Chips and coolant must be kept off the lowest part of a machine column's front, where a foot flange 510 mm wide and 80 mm high stands 75 mm out from the face and holds two M30 screws that fitters have to reach. The cover sits on the column's flat front face just above the slide it stands on, and meets another cover 1,762 mm above that slide, which is 610 mm wide, stands 255 mm out from the face and has its left front corner rounded to 100 mm. Beside that outline 36 mm of the face is free on the right and 70 mm on the left; the only load is a person leaning on it, and 12 a year are needed. The slide ends 80 mm in front of the face, and a fixed walkway begins 330 mm in front of it, with its top 155 mm above the slide.

The cover continues the outline of the one above it and comes off whenever the foot screws are checked. Laser cutting and folding suit 12 a year, as no tool is needed, and DC01 sheet folds well and takes paint.

One sheet of 2 mm forms the front, both sides and two flanges. The sides, 255 mm deep, stiffen the front against leaning. The flanges turn outward by 32 mm, so their four M6 screws can be reached from the front; on the right that leaves 4 mm to the neighbour. The screws sit 150 mm from the top and bottom ends.

The left corner has the required outside radius of 100 mm, and the right one is a normal tight bend. The height is 1,753 mm, with 5 mm of air above the slide and 4 mm below the next cover, so it can be taken off alone. The walkway stops a straight pull after 75 mm; the fitters then tip the top forward by about 7 degrees, while the front's lower edge dips some 20 mm past the slide's edge, and lift the cover out over the walkway.

It weighs about 1.13 x 1.75 m x 15.7 kg/m2 = 31 kg, which two fitters can lift. In 3 mm sheet it would be 47.

CAD program (build123d, mm):

```python
"""Lower front cover, in its place on the machine.

z = 0 is the pit's floor, 1100 below the top of the slide; the column's front face lies at y = 230, and -y points out of it.
"""

import math
from typing import NamedTuple
from build123d import *

X, Y, Z = Vector(1, 0, 0), Vector(0, 1, 0), Vector(0, 0, 1)
ADD = Mode.ADD
CUT = Mode.SUBTRACT


def frame(origin, z_dir, x_dir=None):
    """The place whose z axis is z_dir."""
    return Plane(origin, x_dir or (Y if abs(z_dir.X) > 0.9 else X), z_dir).location


def grid(xs, ys, zs):
    """Every point with one of the xs, ys and zs; each may be a single number."""
    xs, ys, zs = (v if isinstance(v, (list, tuple)) else [v] for v in (xs, ys, zs))
    return [(x, y, z) for x in xs for y in ys for z in zs]


class Bolts(NamedTuple):
    """A pattern of like screws. seats: where the heads bear; out: the way they come out; grip: the thickness clamped."""

    d: int
    length: int
    grip: float
    out: Vector
    seats: list
    kind: str = "Screw"
    reach: float = 20  # how far it comes along its axis before it enters its hole
    aside: float | list = 0  # further moves, from there outward; a number: that far away from the pattern's middle

    def at(self, place):
        seats = [(place * Pos(seat)).position for seat in self.seats]
        return self._replace(out=(place * Pos(self.out)).position - place.position, seats=seats)

    def clear(self, sink=0):
        """Cuts the clearance holes, with counterbores sink deep."""
        steps = [(CLEARANCE[self.d], -self.out, self.grip)] + [(HEAD[self.d] + 2, self.out, sink)] * (sink > 0)
        add([Solid.make_cylinder(d / 2, length, Plane(frame(seat, way))) for d, way, length in steps for seat in self.seats], mode=CUT)

    def holes(self, depth=None):
        """Diameter, mouths, way and depth of the tapped holes in the piece underneath."""
        return self.d, [Vector(seat) - self.out * self.grip for seat in self.seats], -self.out, depth or self.length - self.grip + self.d / 2

    def tap(self, depth=None):
        rods(*self.holes(depth), CUT)

    def threads(self, depth=None):
        """The tapped holes as a bought unit lists them."""
        reach = self.grip + depth if depth else self.length + self.d / 2
        ends = [(Vector(seat) - self.out * self.grip, Vector(seat) - self.out * reach) for seat in self.seats]
        return [thread(False, self.d, PITCH[self.d], mouth, floor) for mouth, floor in ends]


def sheet_screws(out, seats, grip=2):
    return Bolts(6, 12, grip, out, seats, "Button screw")


def thread(male, d, pitch, start, end):
    return {"male": male, "d": d, "pitch": pitch, "from": list(start), "to": list(end)}


CLEARANCE = {5: 5.5, 6: 6.6, 8: 9, 10: 11, 12: 13.5, 16: 17.5, 20: 22, 24: 26, 30: 33}
HEAD = {5: 8.5, 6: 10, 8: 13, 10: 16, 12: 18, 16: 24, 20: 30, 24: 36, 30: 45}
PITCH = {5: 0.8, 6: 1, 8: 1.25, 10: 1.5, 12: 1.75, 16: 2, 20: 2.5, 24: 3, 30: 3.5}
FLOOR = 1000  # hall floor above the pit's floor
SLIDE_TOP = 1100
COLUMN_Y = (230, 1570)
COLUMN_TOP = FLOOR + 5720
FRONT_Y = -25
CAP_LEFT = -1240
CORNER_R = 100
FRONT_COVER_X = (CAP_LEFT, -630)
FRONT_COVERS = {"Lower front cover": (SLIDE_TOP + 5, 2858), "Middle front cover": (2862, 5418), "Upper front cover": (5422, COLUMN_TOP - 2)}


def rods(d, starts, way, length, mode=ADD):
    """A cylinder from each start."""
    with Locations(*[frame(start, way) for start in starts]):
        Cylinder(d / 2, length, align=(Align.CENTER, Align.CENTER, Align.MIN), mode=mode)


def outline(corners):
    """A face from corners (u, v) or (u, v, radius)."""
    points, edges, ends = [Vector(c[0], c[1]) for c in corners], [], []
    for k, (point, corner) in enumerate(zip(points, corners)):
        radius = corner[2] if len(corner) > 2 else 0
        back, on = (points[k - 1] - point).normalized(), (points[(k + 1) % len(points)] - point).normalized()
        half = math.radians(back.get_angle(on)) / 2
        reach = radius / math.tan(half)
        ends.append((point + back * reach, point + on * reach))
        if radius:
            edges.append(Edge.make_three_point_arc(ends[-1][0], point + (back + on).normalized() * (radius / math.sin(half) - radius), ends[-1][1]))
    edges += [Edge.make_line(ends[k - 1][1], ends[k][0]) for k in range(len(ends)) if (ends[k - 1][1] - ends[k][0]).length > 1e-6]
    return Face(Wire(edges))


def prisms(axis, sections, span, mode=ADD):
    """Outlines drawn out along an axis; their corners are (y, z), (x, z) or (x, y)."""
    plane, way = {"x": (Plane.YZ, X), "y": (Plane.XZ, Y), "z": (Plane.XY, Z)}[axis]
    extrude([Pos(way * min(span)) * (plane * outline(corners)) for corners in sections], abs(span[1] - span[0]), dir=way, mode=mode)


def prism(axis, corners, span, mode=ADD):
    prisms(axis, [corners], span, mode)


def folded(path, t):
    """Corners of a sheet's section. The metal lies left of the path; bends have an inside radius of 1.5 t, unless a point names one."""
    points = [Vector(p[0], p[1]) for p in path]
    ways = [(b - a).normalized() for a, b in zip(points, points[1:])]
    near, far = [], []
    for k, point in enumerate(points):
        before, after = ways[max(k - 1, 0)], ways[min(k, len(ways) - 1)]
        other = point + Z.cross(before + after) * (t / (1 + before.dot(after)))
        radius, turn = path[k][2] if len(path[k]) > 2 else 1.5 * t, before.cross(after).Z
        radii = (0, 0) if abs(turn) < 1e-9 else (radius + t, radius) if turn > 0 else (radius, radius + t)
        near.append((point.X, point.Y, radii[0]))
        far.append((other.X, other.Y, radii[1]))
    return near + far[::-1]


def flat(axis, corners, span, tapped=(), cleared=()):
    """A plate or a folded section, with the holes of its patterns."""
    with BuildPart() as piece:
        prism(axis, corners, span)
        for bolts in tapped:
            bolts.tap()
        for bolts in cleared:
            bolts.clear()
    return piece.part


def front_cover_screws(name):
    low, high = FRONT_COVERS[name]
    return sheet_screws(-Y, grid((FRONT_COVER_X[0] - 20, FRONT_COVER_X[1] + 20), COLUMN_Y[0] - 2, (low + 150, high - 150)))._replace(reach=300)


name = "Lower front cover"

(left, right), back = FRONT_COVER_X, COLUMN_Y[0] - 2
path = [(left - 32, back), (left, back), (left, FRONT_Y, CORNER_R - 2), (right, FRONT_Y), (right, back), (right + 32, back)]

result = flat("z", folded(path, 2), FRONT_COVERS[name], cleared=[front_cover_screws(name)])
```
